- Stands a cargo drone's leg on its skid, at two places along each skid.
- Skid: a straight, round carbon tube of 25 mm, which runs through. Its axis is the datum.
- Leg: a carbon tube, 25 mm outside and 22 inside, square to the skid, leaning by 20 degrees from upright about the skid's axis. Its lower end stops 15 mm from that axis.
- A hard landing sends 883 N up from the skid into the leg.
- The joint to the skid is permanent. The leg must come out with hand tools.
- Mud, wet grass and stones.
- 240 needed each year.

Because the skid is round, the tee needs no angle of its own: it is turned to the leg's lean before it is bonded. Both bores then lie square to each other, which makes milling from 6061-T6 simple.

The sleeve on the skid is 51 mm long and 32 across, bored to 25.2 mm to leave a film for the adhesive. The leg's bore is 25.1 mm and 47 deep. It ends on a floor 2.4 mm above the skid's bore, so a landing presses the tube's end on metal and the clamp needn't hold it: 883 N on the tube's 111 mm² is only 8 MPa.

The clamp has a lug 16 mm wide on one side, a 2.5 mm slit from 26 mm up, and two M4 screws at 38 and 54 mm. They only keep the leg from pulling out or turning.

The model, in CadQuery:

```python
"""Skid tee."""

import cadquery as cq

CLEAR = {3: 3.4, 4: 4.5, 5: 5.5, 6: 6.6, 8: 9}
LEAD_IN = 0.5
BOND = 0.2  # play on the diameter of a bonded tube
SLIP = 0.1  # play on the diameter of a clamped tube
SLIT = 2.5
LEG_D = 25
FITTING_D, CLAMP_LUG_W, CLAMP_LUG_END, CLAMP_SCREW_Y, CLAMP_BLEND = 32, 16, 25.5, 21, 5.5
SKID_NECK, SKID_SOCKET_TOP, SKID_FLOOR, SKID_SCREWS, SKID_SLIT_FROM = 20, 62, 15, (38, 54), 26


def clamp(start, end):
    """Round a leg, with the lug for its pinch screws toward +y."""
    lug = (
        cq.Workplane("XY", origin=(0, 0, start))
        .box(CLAMP_LUG_W, CLAMP_LUG_END, end - start, centered=(True, False, False))
    )
    # where the lug meets the round
    blended = cq.selectors.BoxSelector(
        (-CLAMP_LUG_W / 2 - 1, FITTING_D / 2 - 3, start),
        (CLAMP_LUG_W / 2 + 1, FITTING_D / 2 - 1, end),
    )
    return (
        cq.Workplane("XY", origin=(0, 0, start))
        .circle(FITTING_D / 2)
        .extrude(end - start)
        .union(lug)
        .edges(blended)
        .fillet(CLAMP_BLEND)
    )


def clamp_slit(start, end):
    """From the lug's end into the bore, between two heights on the leg's axis."""
    return (
        cq.Workplane("XZ")
        .center(0, (start + end) / 2)
        .slot2D(end - start, SLIT, 90)
        .extrude(-CLAMP_LUG_END)
    )


def make_skid_tee():
    """From the skid's axis, which is y; z runs up the leg."""
    r = FITTING_D / 2
    tee = (
        cq.Workplane("XZ")
        .moveTo(-r, 0)
        .threePointArc((0, -r), (r, 0))
        .lineTo(r, SKID_NECK)
        .lineTo(-r, SKID_NECK)
        .close()
        .extrude(CLAMP_LUG_END, both=True)
        .union(clamp(SKID_NECK, SKID_SOCKET_TOP))
    )

    # The leg's socket
    tee = (
        tee.faces(">Z")
        .workplane(origin=(0, 0, 0))
        .hole(LEG_D + SLIP, SKID_SOCKET_TOP - SKID_FLOOR)
        .faces(">Z")
        .edges(cq.selectors.RadiusNthSelector(1))  # the blends are smaller
        .chamfer(LEAD_IN)
    )

    # The skid's bore
    tee = (
        tee.faces("<Y")
        .workplane(origin=(0, 0, 0))
        .hole(LEG_D + BOND)
        .faces("<Y or >Y")
        .edges(cq.selectors.RadiusNthSelector(0))
        .chamfer(LEAD_IN)
    )

    tee = tee.cut(clamp_slit(SKID_SLIT_FROM, SKID_SOCKET_TOP + 5))

    # Pinch screws across the slit: clear on the head's side, tapped on the other
    return (
        tee.copyWorkplane(cq.Workplane("YZ", origin=(CLAMP_LUG_W / 2, 0, 0)))
        .pushPoints([(CLAMP_SCREW_Y, z) for z in SKID_SCREWS])
        .cboreHole(4, CLEAR[4], CLAMP_LUG_W / 2)
    )


result = make_skid_tee()
```
